- One of the two crossed links of a scissor lift stage. It swings from 14.8° to 57.5° and works inside its partner.
- Datum: the centre pivot axis and the middle plane, y = 0. The end pivots are 102 mm apart, with the centre pivot midway.
- Lower end: straddles two fixed lugs whose outer faces are at y = ±27. Upper end: straddles a slider 30 mm wide. Allow 1 mm a side at both for bush flanges.
- End pivots: bushes with a 10 mm body, 11 mm long.
- Centre: two studs stand outward from this link, with 8 mm journals seated 4 mm deep and M5 x 0.5 feet. The partner's arms begin at y = ±28.
- With the stage down, guide straps 24 mm wide lie 4 mm above and below the centre axis. The partner's cross web fills the lower half of that gap at the sliding end. At the hard stop the stage is 2 mm lower still, and the straps lie 3 mm from the axis.
- Load: 5.1 N m of bending at the centre, 920 N at the lower and centre pivots.
- Needed: 400 a year.

Two arms must stay parallel over three pivots, so the link is one frame with two cross webs. It is 78 mm wide at the lugs and steps in to 54 mm, which lets it pass inside its partner.

The arms are 11 mm thick. Each takes half of 5.1 N m on a bar 10.5 mm deep: 2,550 / 202 = 13 MPa. Half of the 920 N thrust adds 460 / 115.5 = 4 MPa. The sum, 17 MPa, is far below the 240 MPa at which 6061-T6 yields.

With the stage down, a web on a straight arm would foul the strap. The bars therefore lie level in that position and crank at 45° to the eyes. The web at the sliding end is 2 mm thick and lies 1 to 3 mm above the centre axis, 1 mm short of the strap. At the hard stop the link has tilted 1.1° further, and 0.4 mm is left.

The eyes have a 6.5 mm radius, leaving 1.5 mm of wall round the 10 mm bush seats. The side view is constant across the width, so blanks are sawn from a 6061-T6 profile and only the plan, webs and bores are milled. Four 6 mm tooling holes locate the link. It is then anodised.

The model, in FreeCAD:

```python
"""Inner link."""

import math
import FreeCAD as App
import Part
from FreeCAD import Vector

LEAD_IN = 0.3
PLATE_LENGTH = 120
PLATE_END = PLATE_LENGTH / 2
BASE_THICKNESS = 15
TABLE_THICKNESS = 8
HEIGHT_LOW = 66
LINK_LENGTH = 102
PIVOT_HEIGHT = 8.5  # above each plate
PIVOT_Z = BASE_THICKNESS + PIVOT_HEIGHT
DEAD_HEIGHT = PIVOT_Z + PIVOT_HEIGHT + TABLE_THICKNESS
SLIDER_WIDTH = 30
EYE_Z = (HEIGHT_LOW - DEAD_HEIGHT) / 2
EYE_X = math.sqrt((LINK_LENGTH / 2) ** 2 - EYE_Z**2)
EYE_RADIUS = 6.5
BAR_Z = (1, 11.5)
CRANK_ANGLE = 45
HUB_HALF_WIDTH = 11
HUB_RADIUS = 10
KNEE_RADIUS = 6
THROAT_RADIUS = 5
ARM_THICKNESS = 11
ARM_GAP = 1
NARROW_Y = SLIDER_WIDTH / 2 + ARM_GAP + ARM_THICKNESS
WIDE_Y = NARROW_Y + ARM_GAP + ARM_THICKNESS
JOG_X = (18, 37)
JOG_BLEND = 6
WEB_X = (22, 37.5)
THIN_WEB = 2  # clears the straps down to the hard stop
WINDOW_CORNER = 3.5
TOOLING_HOLES = (29, 21.5)
TOOLING_D = 6
TOOLING_DEPTH = 4
BUSH_BORE = 8  # H7; here it is the bore of the studs' pilots
BUSH_SEAT = 10
STUD_PILOT = 4
FOOT_THREAD = 5  # M5 x 0.5


def fillet_polyline(corners, close=False):
    """The edges of a polyline from (point, corner radius)."""
    count = len(corners)
    bends = []
    for i, (point, radius) in enumerate(corners):
        if not radius:
            bends.append((point, None, point))
            continue
        back = (corners[i - 1][0] - point).normalize()
        ahead = (corners[(i + 1) % count][0] - point).normalize()
        half_angle = back.getAngle(ahead) / 2
        inward = (back + ahead).normalize()
        setback = radius / math.tan(half_angle)
        middle = point + inward * (radius / math.sin(half_angle) - radius)
        bends.append((point + back * setback, middle, point + ahead * setback))

    edges = []
    for i, (first, middle, last) in enumerate(bends):
        if middle is not None:
            edges.append(Part.Arc(first, middle, last).toShape())
        if close or i < count - 1:
            edges.append(Part.LineSegment(last, bends[(i + 1) % count][0]).toShape())
    return edges


def outline(corners, reach):
    """A closed outline from (x, y, corner radius), extruded by reach up and down."""
    edges = fillet_polyline([(Vector(x, y, -reach), radius) for x, y, radius in corners], close=True)
    return Part.Face(Part.Wire(edges)).extrude(Vector(0, 0, 2 * reach))


def mirrored(half):
    """The corners of an outline that is symmetric about its x axis."""
    return half + [(x, -y, radius) for x, y, radius in reversed(half)]


def hole(diameter, depth, point, direction):
    """A hole into the face whose outward normal is direction."""
    return Part.makeCylinder(diameter / 2, depth, point, direction * -1)


def lead_in(diameter, point, direction):
    return Part.makeCone(diameter / 2, diameter / 2 + LEAD_IN, LEAD_IN, point - direction * LEAD_IN, direction)


def link_profile():
    """The side view that both links share."""
    sin, cos = math.sin(math.radians(CRANK_ANGLE)), math.cos(math.radians(CRANK_ANGLE))

    def crank(centre, offset, z):
        return Vector(centre[0] + ((z - centre[1]) * cos - offset) / sin, 0, z)

    start = Vector(EYE_X - EYE_RADIUS * sin, 0, EYE_Z + EYE_RADIUS * cos)
    end = Vector(-EYE_X - EYE_RADIUS * sin, 0, -EYE_Z + EYE_RADIUS * cos)
    tip = Vector(-EYE_X - EYE_RADIUS * cos, 0, -EYE_Z - EYE_RADIUS * sin)
    corners = [
        (start, 0),
        (crank((EYE_X, EYE_Z), EYE_RADIUS, BAR_Z[1]), THROAT_RADIUS),
        (crank((0, 0), HUB_HALF_WIDTH, BAR_Z[1]), HUB_RADIUS),
        (crank((0, 0), HUB_HALF_WIDTH, -BAR_Z[0]), THROAT_RADIUS),
        (crank((-EYE_X, -EYE_Z), EYE_RADIUS, -BAR_Z[0]), KNEE_RADIUS),
        (end, 0),
    ]
    edges = []
    for s in (1, -1):
        edges += fillet_polyline([(point * s, radius) for point, radius in corners])
        edges.append(Part.Arc(end * s, tip * s, start * -s).toShape())
    return Part.Face(Part.Wire(edges))


def link_plan():
    # Where the side steps in from the wide end to the narrow one.
    start, end = -JOG_X[1], -JOG_X[0]
    return mirrored([(PLATE_END, NARROW_Y, 0), (end, NARROW_Y, JOG_BLEND), (start, WIDE_Y, JOG_BLEND), (-PLATE_END, WIDE_Y, 0)])


def link_fork(end):
    """The gap between the eyes: end 1 straddles a slider, end -1 the lugs."""
    y = (NARROW_Y if end > 0 else WIDE_Y) - ARM_THICKNESS
    return mirrored([(end * (PLATE_END + ARM_THICKNESS), y, 0), (end * WEB_X[1], y, WINDOW_CORNER)])


def link_window():
    y = NARROW_Y - ARM_THICKNESS
    return mirrored([(WEB_X[0], y, WINDOW_CORNER), (-WEB_X[0], y, WINDOW_CORNER)])


def link_eyes():
    """The bush seats: x, z and the half width there."""
    return [(EYE_X, EYE_Z, NARROW_Y), (-EYE_X, -EYE_Z, WIDE_Y)]


def tooling_holes():
    x, y = TOOLING_HOLES
    return [Vector(end * x, side * y, BAR_Z[1] if end > 0 else -BAR_Z[0]) for end in (-1, 1) for side in (-1, 1)]


def link_frame():
    reach = EYE_Z + EYE_RADIUS + 1
    half_width = WIDE_Y + 1
    frame = link_profile().translated(Vector(0, -half_width, 0)).extrude(Vector(0, 2 * half_width, 0))
    frame = frame.common(outline(link_plan(), reach))
    for opening in (link_fork(-1), link_window(), link_fork(1)):
        frame = frame.cut(outline(opening, reach))
    length = WEB_X[1] - WEB_X[0] + 4 * WINDOW_CORNER
    width = 2 * (NARROW_Y - ARM_THICKNESS)
    frame = frame.cut(Part.makeBox(length, width, reach, Vector(sum(WEB_X) / 2 - length / 2, -width / 2, BAR_Z[0] + THIN_WEB)))
    for side in (-1, 1):
        outward = Vector(0, side, 0)
        for x, z, y in link_eyes():
            outside = Vector(x, side * y, z)
            inside = Vector(x, side * (y - ARM_THICKNESS), z)
            frame = frame.cut(hole(BUSH_SEAT, ARM_THICKNESS, outside, outward))
            frame = frame.cut(lead_in(BUSH_SEAT, outside, outward))
            frame = frame.cut(lead_in(BUSH_SEAT, inside, outward * -1))
    return frame.removeSplitter()


link = link_frame()
for side in (-1, 1):
    outward = Vector(0, side, 0)
    face = Vector(0, side * NARROW_Y, 0)
    link = link.cut(hole(BUSH_BORE, STUD_PILOT, face, outward))
    link = link.cut(lead_in(BUSH_BORE, face, outward))
    link = link.cut(hole(FOOT_THREAD, ARM_THICKNESS, face, outward))
for point in tooling_holes():
    link = link.cut(hole(TOOLING_D, TOOLING_DEPTH, point, Vector(0, 0, 1)))

result = link.removeSplitter()
Part.show(result)
```
